A drone's charging receiver, a coil 52 mm across on ferrite and centred at x 12, loses about 10 W while it charges, and its heat must reach the cooling air. The ferrite's top lies only 0.7 mm below the hull's floor, which has two openings, 53 mm wide, at x -39 to 26 and x 38 to 66, through which a fan draws air from rear to front; on the bar between them a moulding stub hangs down at x 32. The piece is needed 5,000 times a year, flies on every mission, and is fixed before the skid is screwed on.

There is 0.7 mm of height, so the part can only be a sheet. At 0.5 mm it leaves 0.2 mm for the glue and for tolerance.

Aluminium conducts well for its weight. The plate is 84 x 52 mm, about 4,320 mm², twice the area of the coil's disc. It covers the coil fully in width and runs from x -20 to 64, so it lies under both openings and the air sweeps it on its way forward.

That is still too little for 10 W. The openings bare about 3,700 mm² of the plate. At some 30 W/m²K, which is good for a small fan, it runs 10 / (30 x 0.0037) = 90 K above the air, or about 120 °C in air of 30 °C: too hot for the PC-ABS skid that holds the coil. So the designer of the motor board, through which the coil charges the battery, is asked to limit the charging current to 6 A instead of 10 A, and the plate is drawn for that. The loss falls with its square to about 3.6 W and the rise to about 32 K, or about 62 °C in the same air, which PC-ABS bears. The price is time: a full charge of 7.8 Ah takes 1.3 hours instead of 0.8.

A 6 mm hole at x 32 clears the moulding stub, which would otherwise press on the plate and hold the skid off the hull. The corners have a 5 mm radius.

The plate is laser cut and stays flat. It is glued over the whole face of the ferrite, which carries the heat across and needs no screws in a space that has no room for heads.

CAD program (build123d, mm):

```python
"""Heat spreader."""

import math
from functools import cache
from build123d import *

SPREADER, SPREADER_T = (-20, 64, 26), 0.5  # x from, to, half width
FLOOR_WINDOWS = ((-39, 26), (38, 66))
HULL_GATE = (FLOOR_WINDOWS[0][1] + FLOOR_WINDOWS[1][0]) / 2  # on the bar between them


def sin(degrees):
    return math.sin(math.radians(degrees))


def tan(degrees):
    return math.tan(math.radians(degrees))


def outline(points):
    """A flat face through corners (a, b) or (a, b, radius)."""
    spots, turns = [Vector(p[0], p[1]) for p in points], []
    for k, (point, p) in enumerate(zip(points, spots)):
        r = point[2] if len(point) > 2 else 0
        a, b = (spots[k - 1] - p).normalized(), (spots[(k + 1) % len(spots)] - p).normalized()
        half = a.get_angle(b) / 2
        turns.append((p + a * (r / tan(half)), p + (a + b).normalized() * (r / sin(half) - r), p + b * (r / tan(half))) if r else (p,))
    edges = []
    for turn, following in zip(turns, turns[1:] + turns[:1]):
        if len(turn) == 3:
            edges.append(Edge.make_three_point_arc(*turn))
        if (following[0] - turn[-1]).length > 1e-6:
            edges.append(Edge.make_line(turn[-1], following[0]))
    face = Face(Wire(edges))
    return face if face.normal_at().Z > 0 else outline(points[::-1])


def oblong(a0, a1, b0, b1, r=0, grow=0):
    r = r + grow if r else 0
    return outline([(a0 - grow, b0 - grow, r), (a1 + grow, b0 - grow, r), (a1 + grow, b1 + grow, r), (a0 - grow, b1 + grow, r)])


@cache
def make_heat_spreader():
    """Lies on the receiver's ferrite with its face z = 0, and gives its heat to the air that the fan draws over it."""
    with BuildPart() as plate:
        extrude(oblong(SPREADER[0], SPREADER[1], -SPREADER[2], SPREADER[2], 5), SPREADER_T)
        with Locations((HULL_GATE, 0, SPREADER_T)):  # clears the stub of the hull's sprue
            Hole(3)
    return plate.part


result = make_heat_spreader()
```
